- Passes the force of an ankle spring to the screw that adjusts it, in the lower leg of a walking exoskeleton.
- Lies loose in a blind bore of 14.5 mm diameter.
- Below it: a coil spring, 14 mm outside, of 2.8 mm wire.
- Above it: the flat point of an M6 set screw, 4.8 mm across, whose axis lies 1.5 mm off the bore's.
- Largest spring force: about 600 N, with the toes fully down.
- The screw turns against it when a therapist sets the spring.
- Indoors, lightly greased, and hard to reach once the ankle is assembled.
- Yearly need: 200.

Without a seat, the screw's 4.8 mm point would enter the spring's 8.4 mm eye, and only the edge of its thread would catch the wire. A plain disc bridges it.

The diameter is 14 mm, which covers the whole coil and leaves 0.25 mm all round in the bore. The thickness is the real choice, because the screw presses off centre. About 59 % of the spring's force, 355 N, then acts some 4.4 mm beyond the screw's line. That is 1.6 N m on a section 13.7 mm wide. At 2 mm thick the stress is about 170 MPa, below the 205 or so at which 304 yields. At 1 mm it would be four times that, and the disc would dish.

Laser-cut stainless sheet needs no finish and won't rust in a closed bore. With two equal faces, the disc can't be put in the wrong way up.

The part in CadQuery (millimetres):

```python
"""Spring seat."""

import cadquery as cq

SPRING_SEAT_T = 2
SPRING_D = 14


outside = SPRING_D
length = SPRING_SEAT_T

result = cq.Workplane("XY").circle(outside / 2).extrude(length)
```
